A pair of angular-contact bearings holds the top of a ball screw. They sit in a housing that is open below, and this cap closes it and preloads them. The machine has two such housings, so we need 240 caps a year.

Datum: the screw's axis and the housing's lower face, which is 32 x 24 mm with M3 threads at ±12 and ±8 mm.
- The bearings' outer rings, 19 mm outside and 15.4 inside, stand 0.3 mm out of the housing. The cap may touch nothing that turns.
- On one of the screws, moving screw heads rise to 5 mm below the housing's face, right under the cap's corners.

The screw pulls down on the cap with at most about 130 N in normal work, and up to 1,300 N if the drive stalls. It runs dry, indoors.

The cap must press on the outer rings alone. A 15.8 mm hole clears the inner rings and shields and leaves a land 1.6 mm wide. As the rings stand 0.3 mm proud, the screws clamp the bearings before the cap can meet the housing.

It is a 3 mm plate of 42CrMo4 steel, laser-cut to the housing's 32 x 24 mm and countersunk while soft, then quenched and tempered to a yield of at least 650 MPa. Blackened and oiled, it is safe from rust in a dry room. Its face ends 3.3 mm down, so only 1.7 mm is left to the moving heads. That rules out raised screws, and the four M3 are countersunk.

The weakest section is beside the hole, two strips of 4.1 x 3 mm. At 130 N it sees about 34 MPa. At 1,300 N it sees about 340 MPa, above the 275 MPa where 6061-T6 yields. So a full stall would bend an aluminium cap and lose the preload. The screws' own pull bends the cap in the same way, as it hangs free of the housing. In aluminium it would yield at about 1,050 N in all, or 260 N a screw, which an M3 reaches at about 0.16 N m, far below its usual 1 N m.

So the cap is of steel, with the screws tightened to 0.25 N m and held by thread locker. They clamp with about 1,700 N, more than the stall's pull, and the steel sees about 440 MPa. It would yield at about 2,500 N, or 0.37 N m a screw, so the screws need a torque screwdriver.

CAD program (CadQuery, mm):

```python
"""Bearing cap. Origin on the screw's axis, in the face that presses on the bearings, 0.3 mm below the housing's face; z points up."""

import cadquery as cq

SIDES = (-1, 1)
CLEARANCE = {3: 3.4, 4: 4.5, 5: 5.5, 6: 6.6}  # ISO 273, medium
THRUST_BEARING = (8, 11.6, 15.4, 19)


def grid(a, b):
    return [(i * a, j * b) for i in SIDES for j in SIDES]


BEARING_CAP, BEARING_CAP_HOLES = (32, 24, 3), grid(12, 8)  # 42CrMo4, quenched and tempered to a yield of at least 650 MPa
Z_CAP_SCREW_D = 3  # ISO10642, tightened to 0.25 N m, with thread locker


def plate(size, z=0, corner=2):
    return (
        cq.Workplane("XY")
        .workplane(offset=z)
        .rect(size[0], size[1])
        .extrude(size[2])
        .edges("|Z")
        .fillet(corner)
    )


cap = (
    plate(BEARING_CAP, -BEARING_CAP[2])
    .faces("<Z")
    .workplane(origin=(0, 0, -BEARING_CAP[2]))
    .hole(THRUST_BEARING[2] + 0.4)
    .faces("<Z")
    .workplane(origin=(0, 0, -BEARING_CAP[2]))
    .pushPoints(BEARING_CAP_HOLES)
    .cskHole(CLEARANCE[Z_CAP_SCREW_D], 2 * 1.12 * Z_CAP_SCREW_D, 90)
)

result = cap
```
